This is the fixed housing of a robot joint reducer. Heights are from the middle of its pin ring, output side positive.

- Forty steel pins, 7.995 x 29.9 mm, lie on a 170 mm circle. They turn in place and are slid in from the rear. Each takes about 0.85 kN, five times that momentarily.
- Lobed discs sweep to radius 84.2 between -15 and +15.
- Two steel bearing rings, 190 mm outside and 12 wide, start at -15 and +15 and face outward. They must stay tight up to 60 °C.
- A 200 x 8 mm lip seal ends at +39.5.
- The robot clamps a flange between -12.5 and -30.5 with twelve M10 screws on a 226 mm circle. It locates it in a 208 H7 bore above or a 200 H7 bore below, where a 2 mm O-ring seals.
- Nothing reaches below -38.
- It must come out of a tight bore without levers.
- 10,000 a year.

The bearing rings decide the material. Aluminium would outgrow a steel ring by about 0.09 mm at 60 °C; ductile iron stays close to it, so a press of 0.04 holds. Sand casting gives the flanged ring, which is then turned, drilled and ground on the bearing seats.

The pin seats are 8.00 mm, which leaves 0.005 for the pins to turn. The ring's bore is 169, so the discs clear it by 0.3 and each seat wraps just over half its pin. The mouth is 7.91 wide, and no pin can drop inward. A chamfer at the rear leads the pins in. The seats are bored true to the ground bearing seats, then lapped to size; a lap follows its hole and can't shift it.

The body is 207.5 across and only a 15 mm band is held to 208, so the long body doesn't drag in the robot's bore. The O-ring groove leaves 3.5 mm of wall, and lies behind the pressed ring rather than over it. Two M10 threads midway between flange holes jack the case out.

CAD program (CadQuery, mm):

```python
"""Case."""

import cadquery as cq

HEIGHT = 92.5
BACK_Z = -38  # the end plate's back face
FACE_Z = BACK_Z + HEIGHT  # the output face
EDGE = 0.5  # usual chamfer
LEAD_IN = 1  # chamfer where a bearing goes on
PINS = 40
PIN_CIRCLE_D = 170
PIN_SEAT_D = 8
RING_W = 30  # width of the pin ring
RING_BORE = 169
MAIN_D = 190
SEAT_PRESS = 0.04
SEAT_D = MAIN_D - SEAT_PRESS
FLANGE_D, FLANGE_T, FLANGE_EDGE = 244, 18, 1
FLANGE_Z = FACE_Z - 67  # its upper face
BOLTS, BOLT_CIRCLE_D, BOLT_HOLE_D, BOLT_EDGE = 12, 226, 11, 0.3  # ISO 273 for M10
JACKS, JACK_D, JACK_ANGLE = 2, 10, 75  # M10 jacking threads
BAND_D, BAND_H, BAND_BLEND = 208, 15, 0.8  # h7 locating band, blended into the flange
BODY_D = 207.5
RIM_Z, RIM_EDGE = FACE_Z - 15, 0.5
SEAL_D = 200
SEAL_W = 8
SEAL_LEAD, SEAL_LEAD_H = 1.2, 2  # 30 degree lead-in
SPIGOT_D, SPIGOT_H = 200, 6.5  # h7, toward the motor
ORING_GROOVE_D, ORING_GROOVE_W = 197, 2.65  # squeezes the installer's 2 mm O-ring 25%, filled to 79%
ORING_SETBACK = 2  # from the flange, past the lead-in of the mating bore
ORING_Z = FLANGE_Z - FLANGE_T - ORING_SETBACK
CASE_END_Z = FLANGE_Z - FLANGE_T - SPIGOT_H

under = FLANGE_Z - FLANGE_T
groove_z = ORING_Z - ORING_GROOVE_W

# Half section, as (diameter, z)
section = [
    (SEAT_D, CASE_END_Z + LEAD_IN), (SEAT_D + 2 * LEAD_IN, CASE_END_Z),
    (SPIGOT_D - 2 * EDGE, CASE_END_Z), (SPIGOT_D, CASE_END_Z + EDGE),
    (SPIGOT_D, groove_z), (ORING_GROOVE_D, groove_z), (ORING_GROOVE_D, ORING_Z), (SPIGOT_D, ORING_Z),
    (SPIGOT_D, under),
    (FLANGE_D - 2 * FLANGE_EDGE, under), (FLANGE_D, under + FLANGE_EDGE),
    (FLANGE_D, FLANGE_Z - FLANGE_EDGE), (FLANGE_D - 2 * FLANGE_EDGE, FLANGE_Z),
    (BAND_D, FLANGE_Z), (BAND_D, FLANGE_Z + BAND_H - EDGE), (BODY_D, FLANGE_Z + BAND_H),
    (BODY_D, RIM_Z - RIM_EDGE), (BODY_D - 2 * RIM_EDGE, RIM_Z),
    (SEAL_D + 2 * SEAL_LEAD, RIM_Z), (SEAL_D, RIM_Z - SEAL_LEAD_H),
    (SEAL_D, RIM_Z - SEAL_W),
    (SEAT_D + 2 * LEAD_IN, RIM_Z - SEAL_W), (SEAT_D, RIM_Z - SEAL_W - LEAD_IN),
    (SEAT_D, RING_W / 2), (RING_BORE, RING_W / 2), (RING_BORE, -RING_W / 2), (SEAT_D, -RING_W / 2),
]

case = (
    cq.Workplane("XZ")
    .polyline([(d / 2, z) for d, z in section])
    .close()
    .revolve(360, (0, 0, 0), (0, 1, 0))
)

# Blend between the locating band and the flange
case = case.edges().filter(
    lambda e: e.geomType() == "CIRCLE"
    and abs(e.radius() - BAND_D / 2) < 0.01
    and abs(e.Center().z - FLANGE_Z) < 0.01
).fillet(BAND_BLEND)

# Pin seats, chamfered at the ring's lower face
case = (
    case.copyWorkplane(cq.Workplane("YX", origin=(0, 0, -RING_W / 2)))
    .polarArray(PIN_CIRCLE_D / 2, 0, 360, PINS)
    .cskHole(PIN_SEAT_D, PIN_SEAT_D + 2 * EDGE, 90)
)

# Bolt holes and jacking threads
case = (
    case.copyWorkplane(cq.Workplane("XY", origin=(0, 0, FLANGE_Z)))
    .polarArray(BOLT_CIRCLE_D / 2, 0, 360, BOLTS)
    .cskHole(BOLT_HOLE_D, BOLT_HOLE_D + 2 * BOLT_EDGE, 90)
    .copyWorkplane(cq.Workplane("XY", origin=(0, 0, FLANGE_Z)))
    .polarArray(BOLT_CIRCLE_D / 2, JACK_ANGLE, 360, JACKS)
    .cskHole(JACK_D, JACK_D + 2 * BOLT_EDGE, 90)
)

result = case
```
